A 1.65 kg centrifuge rotor stands on this post, which joins its dome to the drive hub and turns at 50,000 rpm. Measured up from the underside, the dome's flat face lies at 62 mm. From it a spigot of 12.71 mm diameter hangs down 14.5 mm, tapped M4 from below. The dome is 7075 aluminium, and the pair is autoclaved at 121 °C. The hub needs a 12 mm bore 23 mm deep, with a conical mouth that starts 5.4 mm up, reaches 18.6 mm across at 2.6 mm up and opens to 20 mm at the underside. A speed sensor reads two magnets, 2 x 4 mm, in the underside at 13.7 mm radius. Four buckets hang around the post: their collars come within 9.8 mm of the axis at heights of 46 to 49 mm, their caps and necks within 15.9 mm at 52 to 61 mm, and their barrels within 18.5 mm lower down. The yearly number is 300.

The fit to the dome doesn't rule out steel. A steel socket would grow about 0.015 mm less than the aluminium spigot in the autoclave, so the 0.01 mm press would tighten to about 0.025 mm, which a hardened steel bears. But steel weighs nearly three times as much, and wet from the autoclave it would corrode the aluminium dome where they touch. So the stem is 7075-T6 too, and both grow together. Every main surface is round, so the stem is turned from bar and its socket bored to the measured spigot.

The shank is 17.5 mm, which leaves 1 mm to the hanging collars. A 29 mm flange gives the dome a broad face and stays 1.4 mm inside the caps. The foot is 33 mm across, enough to leave 1.7 mm of wall outside the magnet holes and 2 mm to the barrels.

The socket is 16 mm deep, so the spigot never bottoms and the flange seats first. An M4 cap screw goes in through the drive bore, its head in a 7.5 mm recess above the hub's 23 mm.

CAD program (build123d, mm):

```python
"""Stem."""

from build123d import *

HUB_Z = 62
SPIGOT_D = 12.7
STEM_D, STEM_TOP, FOOT_D, FOOT_H, FLANGE_D, FLANGE_Z, SOCKET_Z = 17.5, 56.6, 33, 9, 29, 59.3, 46
DRIVE_D, DRIVE_DEPTH, CONE_Z, CONE_D, LEAD_Z, LEAD_D = 12, 23, 5.4, 18.6, 2.6, 20  # for the centrifuge's own drive hub
SCREW_Z = 31
SCREW_CLEAR = 4.5
SCREW_RECESS = 7.5
MAGNET_R, MAGNET_HOLE, MAGNET_DEPTH = 13.7, 2.1, 4.3
STEM_FOOT = [(FOOT_D / 2, 0, 0.4), (FOOT_D / 2, FOOT_H, 0.4), (STEM_D / 2, FOOT_H, 1)]
STEM_FLANGE = [(STEM_D / 2, STEM_TOP, 2.5), (FLANGE_D / 2, FLANGE_Z, 2), (FLANGE_D / 2, HUB_Z)]
SOCKET = [(SPIGOT_D / 2 + 1.5, HUB_Z), (SPIGOT_D / 2, HUB_Z - 1.5), (SPIGOT_D / 2, SOCKET_Z)]
DRIVE_HOLE = [(DRIVE_D / 2, DRIVE_DEPTH), (DRIVE_D / 2, CONE_Z), (CONE_D / 2, LEAD_Z), (LEAD_D / 2, 0)]


def outline(corners):
    with BuildSketch() as sketch:
        with BuildLine():
            Polyline(*[c[:2] for c in corners], close=True)
        make_face()
        for x, y, radius in (c for c in corners if len(c) == 3):
            fillet(sketch.vertices().sort_by_distance((x, y))[0], radius)
    return sketch.sketch


with BuildPart() as stem:
    with BuildSketch(Plane.XZ):
        add(outline(STEM_FOOT + STEM_FLANGE + SOCKET + [(0, SOCKET_Z), (0, DRIVE_DEPTH)] + DRIVE_HOLE))
    revolve(axis=Axis.Z)
    with Locations(Plane.YX):
        CounterBoreHole(SCREW_CLEAR / 2, SCREW_RECESS / 2, SCREW_Z)
        with PolarLocations(MAGNET_R, 2):
            Hole(MAGNET_HOLE / 2, MAGNET_DEPTH)

result = stem.part
```
